A delivery robot backs onto a charging dock. Its two live contacts sit in a plastic block, and this part holds the block to the robot's floor.

Datum: the block's back face, the floor's top, and the robot's centre plane.
- The block's middle is 37 mm above the floor. It has two M4 threads at that height, 11 mm either side of the centre.
- Live terminals, 12 mm across, come out of the block's back 40 mm either side of the centre. Stay at least 5 mm from them.
- A battery cradle begins 41 mm inside the back face.
- The dock presses on the contacts with 60 N in all.
- The floor is 3 mm steel and can take fixings anywhere. They must be reached from above.

200 a year, in a dry interior.

One fold does the job: a foot on the floor and an upright behind the block. I make it from 3 mm mild steel, laser cut, folded and zinc plated.

It is 56 mm wide, so its edges stay 6 mm from the live terminals. The 60 N acts about 34 mm above the fold. That is 2 N m on a section of 84 mm³, or 24 MPa, about a tenth of the steel's yield.

The foot is 36 mm long, which leaves 5 mm to the battery cradle. Two 5.5 mm holes, 34 mm apart and 24 mm inside the back face, take M5 screws from above. Two 4.5 mm holes in the upright take the block's M4 screws. The upright ends 14 mm above them.

The model, in OpenSCAD:

```openscad
// Contact bracket, drawn in its place in the robot.
//
// z is up from the ground, y runs to the robot's rear, and x = 0 is its centre plane.
// The floor's top is at z = 103, and the block's back face at y = 336.

$fn = 96;
eps = 0.01;

SIDES = [-1, 1];
CLEAR_4 = 4.5;  // clearance holes, ISO 273 medium
CLEAR_5 = 5.5;
PLATE = 3;
FLOOR_Z = 100;
FLOOR_TOP = FLOOR_Z + PLATE;
DOCK_Z = 140;
DOCK_Y = 336;
DOCK_SCREWS = [-11, 11];
DOCK_FEET = [for (s = SIDES) [s * 17, 312]];
DOCK_BRACKET_W = 56;

function arc(centre, r, from, to, steps = $fn / 4) =
    [for (i = [0:steps])
        let (a = from + (to - from) * i / steps)
        centre + r * [cos(a), sin(a)]];

// The section of a strip bent up at its rear; corner is the outer one, radius the inner one.
module bent(front, corner, top, thickness, radius) {
    outer = radius + thickness;
    centre = corner + [-outer, outer];
    polygon(concat(
        [[front, corner.y]],
        arc(centre, outer, -90, 0),
        [[corner.x, top], [corner.x - thickness, top]],
        arc(centre, radius, 0, -90),
        [[front, corner.y + thickness]]
    ));
}

difference() {
    rotate([90, 0, 90])
        linear_extrude(DOCK_BRACKET_W, center = true)
            bent(DOCK_FEET[0].y - 12, [DOCK_Y, FLOOR_TOP], DOCK_Z + 14, PLATE, PLATE);

    for (p = DOCK_FEET)
        translate([p.x, p.y, FLOOR_TOP - eps])
            cylinder(d = CLEAR_5, h = PLATE + 2 * eps);

    for (x = DOCK_SCREWS)
        translate([x, DOCK_Y + eps, DOCK_Z])
            rotate([90, 0, 0])
                cylinder(d = CLEAR_4, h = PLATE + 2 * eps);
}
```
